A narrow column lifts a 4.4 kg marking head by a hand-cranked screw. This part is the runner inside it; we build 400 a year. Origin: the screw's axis, at the runner's lower end; x right, y back, z up.

The column's sheet guard leaves x ±16.1 and y ±28.1 inside, with a slot 23 mm wide in front. Two 12 mm rods stand at y ±18.5, x 0, and run in bought bushes 14 mm outside and 15 long. The lead nut's 18 mm body enters from below and takes M3 screws at x ±12; its flange adds 7 mm.

The head's bracket seats at y −33.8 with M5 × 16 screws at x ±5.5, z 23 and 53, which enter 8.5 mm. An M5 thumb screw from the right, at y −18.5, z 38, clamps the front rod.

Free height between the end blocks is 329 mm, for at least 235 mm of travel. The head's centre is 140 mm ahead.

With the rods in line, one behind the other, the runner can be slim: 30.2 × 54.2 mm, 1 mm clear of the guard all round. A 20 mm tongue goes through the slot with 1.5 mm each side and brings the seat outside.

Of the 87 mm that the travel leaves, I use 80. Bushes at both ends are then 65 mm apart between centres. The head's 43 N at 140 mm makes 6 N m, so 93 N, shared by two rods: 46 N on 12 × 15 mm, or 0.26 MPa.

It is an aluminium block, milled, with the three bores reamed through in one set-up so that rods and screw stay parallel. Between nut and bush bores 2.5 mm remain.

The tongue is short, and the M5 holes run a little into the front rod's bore. They do so between the bushes, and the screws stop short of it. The thumb screw's thread has 8 mm of wall.

The part in build123d (millimetres):

```python
"""Small bench slide."""

import math
from types import SimpleNamespace
from build123d import *

PITCH = {2: 0.4, 2.5: 0.45, 3: 0.5, 4: 0.7, 5: 0.8, 6: 1, 8: 1.25}  # metric coarse threads
LEAD_IN = 0.4
OVERTRAVEL = 1  # from the edge of the field to the stop
RAIL_9 = SimpleNamespace(w=9, high=6.5, pitch=20, sink=3.5, h=10, gap=2, block=(28.9, 20), steel=18.9, holes=(10, 15), deep=3, grams=0.38, block_grams=16)
RAIL_12 = SimpleNamespace(w=12, high=8, pitch=25, sink=4.5, h=13, gap=3, block=(34.7, 27), steel=21.7, holes=(15, 20), deep=3.5, grams=0.65, block_grams=34)
FOOT_H = 15
BASE_T = 19.05
TABLE_Z = FOOT_H + BASE_T
FOOT_BLOCK_TOP, CAP_H, ROD_IN_CAP = 113, 29, 13
THRUST_H = 9
THRUST_SINK = 13
END_WASHER = (10.5, 20, 2)
WASHER_SINK = 2.5
END_PLAY = 0.3
NUT_FLANGE = 7
LOCK_Z = 247
MOUNT_Z = 220
TONGUE_SCREWS_Z = (12, 42)
WALL_T = 9.53
COVER_T = 1.52
BOTTOM_TOP = 1
BRIDGE_Z = 24
PULLEY_PAST = 15.5
IDLER_OFF = 8
BRACKET_W = 42
BRACKET_LEG = 9
LARGE = SimpleNamespace(
    name="Large bench", at=(0, 0, 0), pose=(-2, -39), crank=88, base=(310, 350), slot_end=85, field=(200, 150), field_y=127,
    screw_y=314, column=(80, -38, 30), opening=42, guard_t=1.21, guard_top=458, cap_top=468, cap_rear=18, guard_screw=4, guard_screw_z=(103, 454), guard_screw_x=30,
    rods=((-24, 0), (24, 0)), rod_d=20, rod_screw=8, bush=(20, 23, 20), screw_d=16, nut_d=22, nut_screw=4, nut_screws=((0, -16), (0, 16)),
    block_screws=((-28, -26), (28, -26), (-28, 20), (28, 20)), slide_z=194, slide_h=115, tongue_screws=22, mount=(112, 19.05), mount_screws=96,
    width=308, side_t=7.94, outline=((11, 0), (257, 0), (257, 129), (201, 159), (103, 159), (11, 109)), handle=(150, 139.5), button=(134, 96), lamp=(112, 96),
    front=23, rear=245, front_screws=(46, 85), rear_screws=(46, 106), cover=(12.5, 106, 176, 127), socket=(-115, 85), bar_top=93, y_rail=RAIL_12, y_rail_x=132,
    bottom_screws=(-135, -45, 45, 135), lock=20, clips=(72, -6, -72), shutter=False)
SMALL = SimpleNamespace(
    name="Small bench", at=(289, -151, -58.7), pose=(50, 0), crank=87, base=(220, 300), slot_end=48, field=(100, 100), field_y=123.5,
    screw_y=269, column=(34, -29, 29), opening=23, guard_t=0.91, guard_top=471, cap_top=471, cap_rear=None, guard_screw=3, guard_screw_z=(53, 462), guard_screw_x=10,
    rods=((0, 18.5), (0, -18.5)), rod_d=12, rod_screw=5, bush=(12, 14, 15), screw_d=14, nut_d=18, nut_screw=3, nut_screws=((-12, 0), (12, 0)),
    block_screws=((-9.5, 0), (9.5, 0)), slide_z=209, slide_h=80, tongue_screws=11, mount=(70, 12.7), mount_screws=52,
    width=200, side_t=6.35, outline=((33, 0), (225, 0), (225, 106), (188, 136), (90, 136), (33, 86)), handle=(137, 118), button=(135, 72), lamp=(115, 72),
    front=44, rear=213, front_screws=(36, 65), rear_screws=(36, 85), cover=(34.1, 84, 153, 105), socket=(-65, 66), bar_top=81.5, y_rail=RAIL_9, y_rail_x=80,
    bottom_screws=(-48, 0, 48), lock=12, clips=(-6,), shutter=True)
for s in (LARGE, SMALL):
    s.inner = s.width / 2 - s.side_t
    s.reach = (s.field[0] / 2 + OVERTRAVEL, s.field[1] / 2 + OVERTRAVEL)
    s.block = (s.column[0] / 2 - s.guard_t, s.column[1] + s.guard_t, s.column[2] - s.guard_t)
    s.cap_z = s.cap_top - CAP_H
    s.rod_l = s.cap_z + ROD_IN_CAP - TABLE_Z
    s.shoulder_z = s.cap_z + WASHER_SINK - END_WASHER[2] - END_PLAY
    s.nut_z = s.cap_top - THRUST_SINK + THRUST_H
    s.lift = (FOOT_BLOCK_TOP + NUT_FLANGE - s.slide_z, s.cap_z - s.slide_z - s.slide_h)
    s.back = s.rear + WALL_T
    s.tongue_y = s.back + s.mount[1] - s.screw_y
    s.stage_top = BRIDGE_Z - s.y_rail.h
    s.stage_screws = (40 - s.inner, 0, s.inner - 40)
    s.bar_z = 5.5 if s.shutter else BOTTOM_TOP + COVER_T
    s.pulley_x = s.field[0] / 2 + PULLEY_PAST
    s.y_pulleys = (s.front + IDLER_OFF, s.rear - BRACKET_W / 2 - BRACKET_LEG)
    s.belts = (2 * s.pulley_x, s.y_pulleys[1] - s.y_pulleys[0])
    s.lip_screws = [(x, s.back, s.cover[3] - 10) for x in (-0.55 * s.inner, 0.55 * s.inner)]  # a driver passes the column
UP = (0, 0, 1)
DOWN = (0, 0, -1)
RIGHT = (1, 0, 0)
FRONT = (0, -1, 0)
REAR = (0, 1, 0)
UNDER = (Align.CENTER, Align.CENTER, Align.MAX)
CUT = Mode.SUBTRACT


def facing(point, way, x=None):
    """A place whose z points that way."""
    return Plane(origin=point, x_dir=x or (REAR if way[0] else RIGHT), z_dir=way).location


def pair(span, middle=0):
    return (middle - span / 2, middle + span / 2)


def grid(xs, ys, zs):
    return [(x, y, z) for x in xs for y in ys for z in zs]


def slab(xs, ys, zs, mode=Mode.ADD):
    with Locations((sum(xs) / 2, sum(ys) / 2, sum(zs) / 2)):
        Box(abs(xs[1] - xs[0]), abs(ys[1] - ys[0]), abs(zs[1] - zs[0]), mode=mode)


def drilled(points, way, d, depth):
    """Holes from points on a face that looks that way."""
    with Locations(*[facing(p, way) for p in points]):
        Cylinder(d / 2, depth, align=UNDER, mode=CUT)


def coned(points, way, d, mouth):
    with Locations(*[facing(p, way) for p in points]):
        Cone(d / 2, mouth / 2, (mouth - d) / 2, align=UNDER, mode=CUT)


def reamed(points, way, d, depth):
    drilled(points, way, d, depth)
    coned(points, way, d, d + 2 * LEAD_IN)


def tapped(points, way, m, depth, blind=False):
    drilled(points, way, m, depth)
    if blind:
        drilled(points, way, round(m - PITCH[m], 1), depth + 3 * PITCH[m])


def lock_way(s):
    return RIGHT if s is SMALL else REAR


s = SMALL

x, front, rear = s.block[0] - 1, s.block[1] + 1, s.block[2] - 1
with BuildPart() as block:
    slab(pair(2 * x), (front, rear), (0, s.slide_h))
    slab(pair(s.opening - 3), (s.tongue_y, front), (0, s.slide_h))
    reamed([(*p, 0) for p in s.rods], DOWN, s.bush[1], s.slide_h)
    coned([(*p, s.slide_h) for p in s.rods], UP, s.bush[1], s.bush[1] + 2 * LEAD_IN)
    reamed([(0, 0, 0)], DOWN, s.nut_d, s.slide_h)
    tapped([(*p, 0) for p in s.nut_screws], DOWN, s.nut_screw, 9, blind=True)
    tapped(grid(pair(s.tongue_screws), [s.tongue_y], [MOUNT_Z + z - s.slide_z for z in TONGUE_SCREWS_Z]), FRONT, 5, 10, blind=True)
    start = (x, s.rods[1][1]) if s is SMALL else (s.rods[1][0], rear)
    tapped([(*start, LOCK_Z - s.slide_z)], lock_way(s), 5, math.dist(start, s.rods[1]))

result = block.part
```
